This part closes the top of a valve actuator to IP67, outdoors. Heights are from the joint face, positions from the output axis. The housing's outline is 110 x 91 mm with a 1.8 mm seal cord laid along it in a 1.4 mm groove. M4 screws sit at (-52, -18), (-52, 57), (53, -24.5) and (53, 63.5) and must stay in place when undone. Inside, the motor reaches 53.8 mm and a board 57.5 mm. On the axis, a 22 mm indicator drum stands with its base at 61 mm, under a clear dome with M3 screws on a 28 mm square. At (-17.5, 46) an 8 mm hand shaft passes out through a 10 mm bush and a seal; a spring pushes up round it with 36 N at 49.5 mm. Its 60 mm handwheel has its hub face at 58 mm and its underside at 59.4 mm out to 15 mm radius. Rain must not stand at that shaft. Yearly volume 5,000.

Casting detail decides this part: at 5,000 a year a die forms the well, bosses and gutter, and only the joint face, seats, holes and seal groove are cut. It is aluminium with 2.5 mm walls and 1° draft.

The roof's top is at 61 mm, leaving 1 mm over the board. That is higher than the handwheel's underside, so the wheel sits in a 36 mm well with 45° flanks. A deeper pocket takes the bush's flange, and a 3 mm gutter leads water from it out through the side.

Below, a boss down to 49.5 mm holds bush and seal in a 10 mm seat and takes the spring's push.

The joint flange stands 3 mm outside the wall, so its flat face covers the seal groove on both sides. Each screw hole has a 6.4 mm recess, 2 mm deep, for a washer that keeps the screw captive. At the brief's (-52, -18) and (-52, 57), two screws would stand only 3.8 mm outside the housing's outline, and their recesses would run 0.7 mm over the groove's outer edge, where the cord can bulge into them and IP67 is at risk. So the cover has these two at (-53, -19) and (-53, 58), 5.2 mm outside the outline, which leaves 0.7 mm of flat face between recess and groove. The housing's designer is asked to move their tapped holes and ears to match, 1 mm outward in both x and y. That must be settled before the cover is made: its two holes stand 1.4 mm off the brief's positions and leave an M4 screw only 0.25 mm of play all round, so it does not fit a housing with the old holes.

A 23 mm opening lets the cover pass over the drum. Round it lie a groove for the dome's seal and four M3 holes, 6.5 mm deep.

CAD program (FreeCAD, mm):

```python
"""Cover. The origin is on the output axis, 50 mm below the joint face."""

import FreeCAD as App
import Part
from FreeCAD import Vector
import math

CLEAR = {3: 3.4, 4: 4.5, 6: 6.6}
M3_DEEP = 6.5
MID_Y, SIDE, SIDE_R, BACK, BACK_R, FRONT, CORNER_R = 19.5, 45.5, 180, -56, 240, 54, 22
WALL = 2.5
RIM = 3
RIM_T = 6
DRAFT = 1
SEAM = 50
ROOF = 111
EAR_R = 4.2
COVER_SCREWS = [(x, MID_Y + side * y) for x, y in ((-53, 38.5), (53, 44)) for side in (-1, 1)]  # their recesses clear the housing's seal groove
KEEPER_SEAT = (6.4, 2)  # recess for the washer that keeps a cover screw captive
GROOVE_W = 2.5
GROOVE_DEEP = 1.4
DOME_SEAL_R = 14.9
DOME_PITCH = 28
HAND = (-17.5, 46)
WELL_Z = 109
HUB_WELL_Z, HAND_BOSS_Z, DRAIN_W = 107, 99.5, 3
HAND_BUSH = (8, 5.5, 15)
HAND_D = 8
COVER_BORE = (HAND_D + 0.2, HAND_D + 2, 100.7)
DOME_SCREWS = [(x * DOME_PITCH / 2, y * DOME_PITCH / 2) for x in (-1, 1) for y in (-1, 1)]


def rounds(d, z0, z1, at=((0, 0),), taper=0):
    """Round bosses or holes, d across at z0, that run to z1 and narrow by the taper."""
    h = abs(z1 - z0)
    axis = Vector(0, 0, z1 - z0)
    if taper:
        end_r = d / 2 - h * math.tan(math.radians(taper))
        return [Part.makeCone(d / 2, end_r, h, Vector(x, y, z0), axis) for x, y in at]
    return [Part.makeCylinder(d / 2, h, Vector(x, y, z0), axis) for x, y in at]


def prism(outline, z0, z1, *sizes):
    """The outline at z0, drawn up to z1 and narrowing by the draft."""
    inset = (z1 - z0) * math.tan(math.radians(DRAFT))
    return Part.makeLoft([outline(z0, 0, *sizes), outline(z1, inset, *sizes)], True, True)


def level(shape, z):
    """The edges that lie in one plane across the Z axis."""
    return [e for e in shape.Edges if abs(e.BoundBox.ZMin - z) < 1e-3 and abs(e.BoundBox.ZMax - z) < 1e-3]


def arc(centre, start, end):
    """The shorter arc about the centre."""
    middle = centre + (start + end - centre * 2).normalize() * start.distanceToPoint(centre)
    return Part.Arc(start, middle, end).toShape()


def plan(z, inset, grow=0, front_r=4):
    """The walls seen from above."""
    back_r = (CORNER_R + grow if grow <= 0 else 3) - inset
    front_r = front_r - inset
    grow = grow - inset

    # centres of the corner arcs, as distances from the middle line
    side_y = SIDE_R - SIDE
    back_x = BACK + BACK_R
    front_x = FRONT + grow - front_r
    front_y = math.sqrt((SIDE_R + grow - front_r) ** 2 - front_x ** 2) - side_y
    apart = math.hypot(back_x, side_y)
    to_side, to_back = SIDE_R + grow - back_r, BACK_R + grow - back_r
    t = (to_side ** 2 - to_back ** 2 + apart ** 2) / (2 * apart)
    h = math.sqrt(to_side ** 2 - t ** 2)
    corner_x = (t * back_x - h * side_y) / apart
    corner_y = (t * side_y + h * back_x) / apart - side_y

    back = Vector(back_x, MID_Y, z)
    side_1, side_2 = [Vector(0, MID_Y - s * side_y, z) for s in (1, -1)]
    front_1, front_2 = [Vector(front_x, MID_Y + s * front_y, z) for s in (1, -1)]
    corner_1, corner_2 = [Vector(corner_x, MID_Y + s * corner_y, z) for s in (1, -1)]

    def touch(centre, corner, r):
        return corner + (corner - centre).normalize() * r

    points = [
        front_1 + Vector(front_r, 0, 0),
        touch(side_1, front_1, front_r),
        touch(side_1, corner_1, back_r),
        touch(back, corner_1, back_r),
        touch(back, corner_2, back_r),
        touch(side_2, corner_2, back_r),
        touch(side_2, front_2, front_r),
        front_2 + Vector(front_r, 0, 0),
    ]
    centres = [front_1, side_1, corner_1, back, corner_2, side_2, front_2]
    edges = [arc(c, p, q) for c, p, q in zip(centres, points, points[1:])]
    return Part.Wire(edges + [Part.makeLine(points[-1], points[0])])


def front_ear(z, inset, x, y):
    r = 3.5
    ends = []
    for side, foot, run in ((-1, -2, -11), (1, FRONT + RIM - x - 0.3, 0.3)):
        along = Vector(run, 8 + EAR_R, 0)
        out = Vector(side * along.y, -side * run, 0).normalize()
        centre = Vector(x + foot + run * r / along.y - r / out.x, y - EAR_R + r, z)
        touch = centre + out * (r - inset)
        top = touch + along * ((y + 6 - touch.y) / along.y)  # ends inside the flange
        ends.append((top, touch, centre, centre - Vector(0, r - inset, 0)))
    (top_1, touch_1, centre_1, foot_1), (top_2, touch_2, centre_2, foot_2) = ends
    return Part.Wire([
        Part.makeLine(top_1, touch_1),
        arc(centre_1, touch_1, foot_1),
        Part.makeLine(foot_1, foot_2),
        arc(centre_2, foot_2, touch_2),
        Part.makeLine(touch_2, top_2),
        Part.makeLine(top_2, top_1),
    ])


def rim():
    """The flange of the cover, with ears for the screws."""
    ear = prism(front_ear, SEAM, SEAM + RIM_T, *COVER_SCREWS[2])
    ears = [ear, ear.mirror(Vector(0, MID_Y, 0), Vector(0, 1, 0))]
    ears += rounds(2 * EAR_R, SEAM, SEAM + RIM_T, COVER_SCREWS[:2], DRAFT)
    return prism(plan, SEAM, SEAM + RIM_T, RIM, 1).fuse(ears).removeSplitter()


def drain(z0, grow=0):
    """The gutter that leads water from the hand shaft's well out through the side"""
    x, y = HAND
    low = DRAIN_W / 2 + grow
    high = low + (ROOF - z0) * math.tan(math.radians(3))
    profile = Part.makePolygon([
        Vector(x - low, y, z0),
        Vector(x + low, y, z0),
        Vector(x + high, y, ROOF),
        Vector(x - high, y, ROOF),
        Vector(x - low, y, z0),
    ])
    return Part.Face(profile).extrude(Vector(0, 25, 0))


def cover_room():
    room = prism(plan, SEAM, ROOF - WALL, -WALL + RIM_T * math.tan(math.radians(DRAFT)), 3)
    room = room.makeFillet(1.2, level(room, ROOF - WALL))
    bosses = rounds(44, WELL_Z - WALL, ROOF, [HAND], -10)
    bosses += rounds(20, HUB_WELL_Z - 2, ROOF, [HAND], -3)
    bosses += [drain(HUB_WELL_Z - 2, 2)]
    bosses += rounds(14, HAND_BOSS_Z, ROOF, [HAND], -3)
    bosses += rounds(37, ROOF - WALL - 1, ROOF, taper=-10)
    bosses += rounds(6.5, ROOF - 10.5, ROOF, DOME_SCREWS, -3)
    for boss in bosses:
        room = room.cut(boss)
    return room.removeSplitter()


def cover_casting():
    body = prism(plan, SEAM + RIM_T, ROOF)
    body = body.makeFillet(2.9, level(body, ROOF))
    body = body.fuse(rim()).removeSplitter()
    ledge = [f for f in body.Faces if level(f, SEAM + RIM_T) and len(level(f, SEAM + RIM_T)) == len(f.Edges)][0]
    foot = min(ledge.Wires, key=lambda w: w.BoundBox.DiagonalLength)
    body = body.makeFillet(0.6, foot.Edges)
    body = body.cut(cover_room())
    wells = rounds(36, WELL_Z, ROOF, [HAND], -45)
    wells += rounds(HAND_BUSH[2] + 1, HUB_WELL_Z, ROOF, [HAND], -3)
    wells += [drain(HUB_WELL_Z)]
    wells += rounds(23, ROOF, ROOF - 5, taper=-3)
    for well in wells:
        body = body.cut(well)
    return body.removeSplitter()


cover = cover_casting()
holes = rounds(CLEAR[4], SEAM, SEAM + RIM_T, COVER_SCREWS)
holes += rounds(KEEPER_SEAT[0], SEAM, SEAM + KEEPER_SEAT[1], COVER_SCREWS)
holes += rounds(COVER_BORE[0], HAND_BOSS_Z, HUB_WELL_Z, [HAND])
holes += rounds(*COVER_BORE[1:], HUB_WELL_Z, [HAND])
holes += rounds(3, ROOF, ROOF - M3_DEEP, DOME_SCREWS)
for hole in holes:
    cover = cover.cut(hole)

groove_base = Vector(0, 0, ROOF - GROOVE_DEEP)
groove = Part.makeCylinder(DOME_SEAL_R + GROOVE_W / 2, GROOVE_DEEP, groove_base)
groove = groove.cut(Part.makeCylinder(DOME_SEAL_R - GROOVE_W / 2, GROOVE_DEEP, groove_base))

result = cover.cut(groove).removeSplitter()
Part.show(result)
```
